Please design the large bevel gear that closes a model truck's differential and turns it. Datum: the crossing of axle and pinion axes, z along the axle.

The pinion has 11 teeth, module 1, 25 degree pressure angle, at 90 degrees; we need 28 teeth against it, 3.2 mm wide. It is steel and greased. The differential's cup has a 21 mm lip that ends at z = 5.9 and must be centred there. Inside the lip a rubber gasket presses on the same plane. Four countersunk screws, 1.8 mm with 3.5 mm heads, pass at radius 8.5 into the cup. A ball bearing with an 8.00 mm bore sits from z = 9.3 to 12.8, and a 5 mm output shaft turns inside it.

The case leaves a 30 mm bore as far as z = 9, with a 12 mm opening beyond. The pinion brings at most 0.24 N m. It must stay tight in the bearing at -20 °C. 60,000 a year.

The torque here is 0.24 x 28/11 = 0.61 N m, or about 49 N on the teeth at their mean radius of 12.5 mm. Acetal runs quietly on greased steel, and moulding gives teeth, journal and screw seats in one shot.

The back of the disc lies at z = 8.2, 0.8 mm inside the case. Its front has a shallow 21.1 mm recess with its floor at z = 5.9: the cup's lip centres the gear there and the gasket seals on the same face. That leaves a 2.3 mm web for the countersunk heads.

A hollow hub carries the bearing. Its journal is 8.05 mm, so 0.05 tight. Acetal shrinks about 0.035 mm on that diameter over 40 degrees of cooling, so it still grips at -20 °C. The hub's shoulder at z = 9.3 seats the inner ring, and a 5.2 mm bore lets the output shaft turn freely.

The model, in FreeCAD:

```python
"""Ring gear."""

import FreeCAD as App
import Part
from FreeCAD import Vector
from math import acos, atan2, cos, degrees, hypot, pi, radians, sin, tan

BIG_BEARING = (8, 12, 3.5)
SEAT_Y = 9.3
RING = 28
BEVEL = 11
BACKLASH = 0.06
DIFF_IN = 5.9
DIFF_BACK = 8.2
DIFF_HUB = 14
DIFF_SCREW, DIFF_SCREW_R = (1.8, 8, 3.5), 8.5  # thread, length, head
DIFF_JOURNAL = BIG_BEARING[0] + 0.05  # the plastic stays tight in its bearing at -20 C
SHAFT_D = 5


def turned(*points):
    """An outline of (radius, z) turned about z."""
    outline = [Vector(r, 0, z) for r, z in points]
    face = Part.Face(Part.makePolygon(outline + outline[:1]))
    return face.revolve(Vector(0, 0, 0), Vector(0, 0, 1), 360)


def polar(r, angle):
    return r * cos(radians(angle)), r * sin(radians(angle))


def tooth_gap(plane, share, module, teeth, pressure, backlash=BACKLASH):
    """The gap between two involute teeth, on the plane's +x, scaled by share."""
    r, inv = module * teeth / 2, lambda a: tan(a) - a
    base, root, tip = r * cos(radians(pressure)), r - 1.25 * module, r + 1.05 * module
    half = lambda rho: degrees((pi * module / 2 + backlash) / (2 * r) + inv(acos(base / rho)) - inv(radians(pressure)))
    points = [polar(share * rho, half(rho)) for rho in (root, (root + tip) / 2, tip)]
    flank = [plane.multVec(Vector(x, y, 0)) for x, y in points]
    other = [plane.multVec(Vector(x, -y, 0)) for x, y in points]
    peak = plane.multVec(Vector(share * (tip + module), 0, 0))
    return Part.Wire([
        Part.Arc(*flank).toShape(),
        Part.makeLine(flank[2], peak),
        Part.makeLine(peak, other[2]),
        Part.Arc(other[2], other[1], other[0]).toShape(),
        Part.makeLine(other[0], flank[0]),
    ])


def bevel_gear(module, teeth, mate, face, back, backlash=BACKLASH):
    """Straight bevel teeth of 25 degrees on a disc that ends at z = back; the cones' apex is the origin."""
    cone, reach = atan2(teeth, mate), module * hypot(teeth, mate) / 2
    spot = lambda height, share: (share * (reach * sin(cone) + height * cos(cone)), share * (reach * cos(cone) - height * sin(cone)))
    toe, heel = spot(-1.35 * module, 1 - face / reach), spot(0.9 * module, 1)
    ends = []
    for share in (0.55, 1.25):
        plane = App.Placement(Vector(0, 0, share * reach / cos(cone)), App.Rotation(Vector(0, 1, 0), degrees(cone)))
        ends.append(tooth_gap(plane, share, module, teeth / cos(cone), 25, backlash))
    gap = Part.makeLoft(ends, True, True)
    gaps = [gap.rotated(Vector(0, 0, 0), Vector(0, 0, 1), 360 * i / teeth) for i in range(teeth)]
    disc = turned((0, toe[1]), toe, spot(0.9 * module, 1 - face / reach), heel, (heel[0], back), (0, back))
    return disc.cut(gaps)


def diff_hub(shoulder=SEAT_Y):
    """Journal for an MR128 bearing."""
    seat = DIFF_JOURNAL / 2
    return turned((0, 7), (4.6, 7), (4.6, shoulder), (seat, shoulder), (seat, DIFF_HUB - 0.6), (seat - 0.2, DIFF_HUB), (0, DIFF_HUB))


gear = (
    bevel_gear(1, RING, BEVEL, 3.2, DIFF_BACK)
    .cut(Part.makeCylinder(21.1 / 2, DIFF_IN))
    .fuse(diff_hub())
    .cut(Part.makeCylinder((SHAFT_D + 0.2) / 2, DIFF_HUB))
)

screws = []
for i in range(4):
    x, y = polar(DIFF_SCREW_R, 45 + 90 * i)
    hole = Part.makeCylinder((DIFF_SCREW[0] + 0.2) / 2, DIFF_BACK, Vector(x, y, 0))
    head = Part.makeCone(DIFF_SCREW[2] / 2, 0, DIFF_SCREW[2] / 2, Vector(x, y, DIFF_BACK), Vector(0, 0, -1))
    screws.append(hole.fuse(head))

result = gear.cut(screws)
Part.show(result)
```
